In a flapping toy bird this rocker carries the lower right and the upper left wing spar, and a rod swings it.

Datum: the pivot axis, and the plane of its two spars; y aft.

- Spars: carbon rod, 0.8 mm, 150° apart over the top. They start no nearer than 6 mm from the axis and are held by 14 mm.
- Pivot: steel pin, 1.6 mm. The next hub ends at y -2.3, the frame begins at y 2.4.
- Another rocker's arms, 2.4 mm thick, cross at y -3.6.
- Rod: rear face at y -2.7. Its joint lies 7.5 mm to the right and 2.6 mm down when the lower spar is level. A steel pin with a tip of 1.0 x 3.3 mm is pressed in there.
- The rod pushes with 3 N, 15.5 times a second, through a swing of 35°, and with 8 N if a wing is held fast.
- 200,000 a year; tools without slides are wanted.

The rod works on a lever of 7.9 mm, so 3 N makes 24 N mm, or 12 on each spar. A 2.2 mm nylon arm then sees 11 MPa. With one wing held, its arm takes 63 N mm and about 60 MPa, which damp nylon only just bears.

The arms are 13 mm long and taper from 2.4 to 2.1 mm. Each has a socket 6 mm deep and 0.85 mm wide, which leaves room for glue. A plain hole would need a slide for each arm. Instead the socket is open to the rear along most of its length and to the front over a short bridge in the middle, so that two mould halves can form it and the spar is still held all round. The sides of the front opening lean 5°, so that the steel that comes through it is 1.5 mm wide at its tip and 1.8 mm at the arm's face. If they leaned the other way, it would be 1.7 mm wide at its tip but 1.4 mm at the face, and the mould would neither close nor open.

The hub is 4.5 mm long, with 0.1 mm to its neighbours, and bored 1.65 mm. A boss reaches forward to 0.1 mm from the rod, and a 1.2 mm web ties it to the hub and the lower arm.

The part in FreeCAD (millimetres):

```python
"""Rear rocker."""

import FreeCAD as App
import Part
from FreeCAD import Vector
from math import cos, radians, sin, tan

AFT = Vector(0, 1, 0)
GRIP, GLUE = 0.015, 0.05  # interference under a knurl, gap of glued fits
CLOSE_RUN = 0.05
PLAY = 0.1  # end play of wheels, rockers and rods
PIN_LEAD_IN = 0.15
SPAR_D = 0.8
DIHEDRAL = 15  # slope of the shut wings
STAGGER = 3.6  # rear rocker behind the front one
PLATE_Y = 6
AXLE_PIN_D = 1.6  # of crank and rockers: the rods push 3 N each in flight, 100 MPa, and 8 N on one at a stall
ROD_PIN_TIP_D, ROD_PIN_TIP_L = 1, 3.3  # the rod turns on the pin, and its tip is pressed into the rocker's boss
AXLE_BORE = AXLE_PIN_D + CLOSE_RUN
ARM_D, ARM_END_D, ARM_L, SOCKET_L, HUB_D = 2.4, 2.1, 13, 6, 3.6
SOCKET_BRIDGE, SHUT_OFF = (2.3, 3.9), 5  # a socket is cored from behind, and between these depths from the front, to need no slide; the shut-offs lean by 5 degrees, so that the steel from the front is narrowest at its tip
REAR_HUB_Y = (1.4, PLATE_Y - PLAY)
LUG_X, LUG_DROP, LUG_WEB = 7.5, 2.6, 1.2
LUG_GUSSET = [(0, 0), (0, -1.5), (LUG_X, -3.2), (11, 0)]
RIGHT_ROD_Y = 0.9


def rims(part, d, y):
    """The round edges of that diameter at that station."""
    return [e for e in part.Edges if isinstance(e.Curve, Part.Circle) and abs(2 * e.Curve.Radius - d) < 0.005 and abs(e.Curve.Center.y - y) < 0.005]


def arm_ways(side):
    """The directions of a rocker's lower and upper arm, facing outward."""
    return [Vector(side * cos(radians(a)), 0, sin(radians(a))) for a in (0, 180 - 2 * DIHEDRAL)]


def socket_cores(side):
    """The blades of steel that core a rocker's two sockets: those that come from behind, and those that come from the front."""
    r, (outer, inner), lean = (SPAR_D + GLUE) / 2, SOCKET_BRIDGE, ARM_D * tan(radians(SHUT_OFF))
    rear, front = [], []
    for way in arm_ways(side):
        end = way * ARM_L
        across = way.cross(AFT)
        bridge = [(outer + lean, ARM_D), (inner - lean, ARM_D), (inner + lean, -ARM_D), (outer - lean, -ARM_D)]
        points = [end - way * depth + AFT * y - across * (ARM_D / 2) for depth, y in bridge]
        wedge = Part.Face(Part.makePolygon(points + points[:1])).extrude(across * ARM_D)
        blades = []
        for mouth in (AFT, AFT * -1):
            a, b = end + across * r, end - across * r
            c, d = b + mouth * ARM_D, a + mouth * ARM_D
            outline = Part.Wire([
                Part.Arc(a, end - mouth * r, b).toShape(),
                Part.LineSegment(b, c).toShape(),
                Part.LineSegment(c, d).toShape(),
                Part.LineSegment(d, a).toShape(),
            ])
            blades.append(Part.Face(outline).extrude(way * -SOCKET_L))
        rear.append(blades[0].cut(wedge))
        front.append(blades[1].common(wedge))
    return rear, front


side = -1
arm_y = STAGGER
hub_y = REAR_HUB_Y
rod_y = RIGHT_ROD_Y

lug_x, lug_z = side * LUG_X, -LUG_DROP
boss_y, seat_d = rod_y + PLAY - arm_y, ROD_PIN_TIP_D - GRIP

hub = Part.makeCylinder(HUB_D / 2, hub_y[1] - hub_y[0], Vector(0, hub_y[0] - arm_y, 0), AFT)
arms = [Part.makeCone(ARM_D / 2, ARM_END_D / 2, ARM_L, Vector(0, 0, 0), way) for way in arm_ways(side)]
corners = [Vector(side * x, -LUG_WEB / 2, z) for x, z in LUG_GUSSET]
gusset = Part.Face(Part.makePolygon(corners + corners[:1])).extrude(AFT * LUG_WEB)
boss = Part.makeCylinder(ARM_D / 2, ROD_PIN_TIP_L, Vector(lug_x, boss_y, lug_z), AFT)
part = hub.multiFuse(arms + [gusset, boss]).removeSplitter()

bore = Part.makeCylinder(AXLE_BORE / 2, 2 * ROD_PIN_TIP_L, Vector(0, -ROD_PIN_TIP_L, 0), AFT)
seat = Part.makeCylinder(seat_d / 2, 2 * ROD_PIN_TIP_L, Vector(lug_x, -ROD_PIN_TIP_L, lug_z), AFT)
part = part.cut([bore, seat]).removeSplitter()
part = part.makeChamfer(PIN_LEAD_IN, rims(part, AXLE_BORE, hub_y[0] - arm_y) + rims(part, seat_d, boss_y))
for blades in socket_cores(side):
    part = part.cut(blades)

result = part
Part.show(result)
```
